In the breaker cabinets of 100 generators a year the neutral, up to 1,204 A, must pass from a level flexible braid, 50 mm wide and held by one M12 bolt, down to the site's cables. Measured from that bolt and the braid's underside, two M8 insulators end in an upright plane 100 mm towards the cabinet's front, at 60 and 580 mm down; up to four cables land on both faces by lugs with two 14.3 mm holes at 44.45 mm, centred 55 mm to the side away from the phases with their lower holes 714 mm down, and an M8 earth link joins at 520 mm down. The next phase bar, 50.8 mm wide, is 105 mm away between centre lines and its cable pad, 88.9 mm wide, is centred 115 mm from the middle of the neutral's lugs; keep at least 14 mm of air.

A section of 50.8 × 12.7 gives 1,204 / 645 = 1.9 A/mm², and 2.5 beside the M12 hole, which copper carries without forced cooling.

The bar starts level under the braid, bends once at 22 mm inside radius and runs down against the insulators. The bend ends 35 mm below the top, so the upper insulator at 60 mm meets flat metal.

Below the lower insulator the bar widens to 88.9 and shifts 55 sideways. Its four-hole pad takes two lugs side by side on each face, and at least 22 mm of air remains to the next pad. Because of that offset foot it can't be sawn from strip, so it is plasma cut from plate, bent on the flat and drilled. A tapped M8 hole takes the earth link without a nut behind. Tin plating keeps the joints from oxidising.

The model, in CadQuery:

```python
"""Neutral bar.

x runs from the middle of the bar toward the phases, y from the cabinet's front to its back, z up from the foot of the skid.
The braid's bolt stands at x = 0, y = 215, and the braid's underside lies at z = 1320.
"""

import cadquery as cq

PAD = 12.7
BEND_RADIUS = {PAD: 22}  # inside, as air bending leaves it
CLEAR = {8: 9, 12: 13.5}
NEMA_PITCH = 44.45
CABINET_Y = 890
BAR_W = 50.8
BAR_T = 12.7
NEUTRAL = 175
BAR_TOP, BAR_FACE = 1320, 102.3  # top of the level bars; front of the upright ones, behind the cover
BRAID_Y = (245, 675)
BAR_END, SUPPORT_Z, NEMA_HOLE = 590, (740, 1260), 25.4 * 9 / 16
LUG_PAD, LUG_PAD_PITCH = (88.9, 80), 115  # two lugs side by side on each face: four cables a pole
NEUTRAL_SPREAD = NEUTRAL - 2 * LUG_PAD_PITCH
NEUTRAL_LINK_Z = 800  # M8 for the link from neutral to earth
NEMA_HOLES = [(x, BAR_END + 16 + NEMA_PITCH * k) for x in (-NEMA_PITCH / 2, NEMA_PITCH / 2) for k in range(2)]  # NEMA four-hole pad


def bent_bar(bottom):
    hole = CABINET_Y - BRAID_Y[1]
    inside = BEND_RADIUS[BAR_T]
    outside = inside + BAR_T
    return (
        cq.Workplane("YZ")
        .moveTo(hole + 25, BAR_TOP)
        .lineTo(BAR_FACE + outside, BAR_TOP)
        .tangentArcPoint((-outside, -outside))
        .lineTo(BAR_FACE, bottom)
        .lineTo(BAR_FACE + BAR_T, bottom)
        .lineTo(BAR_FACE + BAR_T, BAR_TOP - outside)
        .tangentArcPoint((inside, inside))
        .lineTo(hole + 25, BAR_TOP - BAR_T)
        .close()
        .extrude(BAR_W / 2, both=True)
        .copyWorkplane(cq.Workplane("XY", origin=(0, hole, BAR_TOP)))
        .hole(CLEAR[12])
    )


def lug_pad(spread):
    """The foot of an upright bar: below its support it widens to a pad that stands spread to one side."""
    neck, shoulder = SUPPORT_Z[0] - 10, BAR_END + LUG_PAD[1]
    left, right = [
        [
            (s * BAR_W / 2, SUPPORT_Z[0]),
            (s * BAR_W / 2, neck),
            (spread + s * LUG_PAD[0] / 2, shoulder),
            (spread + s * LUG_PAD[0] / 2, BAR_END),
        ]
        for s in (-1, 1)
    ]
    return (
        cq.Workplane("XZ", origin=(0, BAR_FACE, 0))
        .polyline(left + right[::-1])
        .close()
        .extrude(-BAR_T)
        .edges("|Y")
        .edges("<Z")
        .fillet(6)
        .copyWorkplane(cq.Workplane("XZ", origin=(0, BAR_FACE, 0)))
        .pushPoints([(spread + x, z) for x, z in NEMA_HOLES])
        .hole(NEMA_HOLE)
    )


result = (
    bent_bar(SUPPORT_Z[0])
    .union(lug_pad(NEUTRAL_SPREAD))
    .copyWorkplane(cq.Workplane("XZ", origin=(0, BAR_FACE, 0)))
    .pushPoints([(0, z) for z in SUPPORT_Z])
    .hole(CLEAR[8])
    .pushPoints([(0, NEUTRAL_LINK_Z)])
    .hole(8)
)
```
